In a small flying toy a 7.5 g foil pouch cell stands on edge under a circuit board, with a gap of 1 mm between them. Something must fill that gap at two places, so that the cell neither rattles in flight nor strikes the board when the toy falls 2 m, which gives the cell 0.15 J. Measured from the toy's centre, the cell's top runs from 11.2 mm behind to 12.8 mm ahead and is flat over a width of 4.5 mm, with rounded edges beyond. Above the board, fixed ribs 0.7 mm thick and 4.5 mm long across the cell back it up 3.9 mm ahead of and behind the centre. The foil must not be cut or creased. Yearly need: 200,000 pieces.

Foil needs a soft, broad contact, so I use self-adhesive foam, die cut from sheet. It sticks to the cell and stays put while the board is lowered.

The foam is 1.5 mm thick for a 1 mm gap. The board squeezes it by a third, which takes up variation in the cell's height and stops rattling.

Each piece is 4 mm along the cell and 5 mm across. That covers the 4.5 mm flat and reaches past the rib above on every side, so the load goes straight through the board into the rib and does not bend the board. Corners of 1 mm radius leave no points to lift or mark the foil.

Two pieces give about 38 mm². They cannot absorb all of 0.15 J in a 1 mm gap. In a hard fall the foam closes up, spreads the load over the foil and passes the rest to the ribs.

The part in FreeCAD (millimetres):

```python
"""Cell cushion, one of two alike; x runs along the cell.

The origin is the middle of the underside, which sticks to the cell's top 3.9 mm ahead of or behind the toy's centre.
"""

import FreeCAD as App
import Part
from FreeCAD import Vector

CUSHION_L = 4
CUSHION_W = 5
CUSHION_T = 1.5
CUSHION_R = 1

box = Part.makeBox(CUSHION_L, CUSHION_W, CUSHION_T, Vector(-CUSHION_L / 2, -CUSHION_W / 2, 0))
upright_edges = [e for e in box.Edges if abs(e.CenterOfMass.z - CUSHION_T / 2) < 1e-6]
cushion = box.makeFillet(CUSHION_R, upright_edges)

result = cushion
Part.show(result)
```
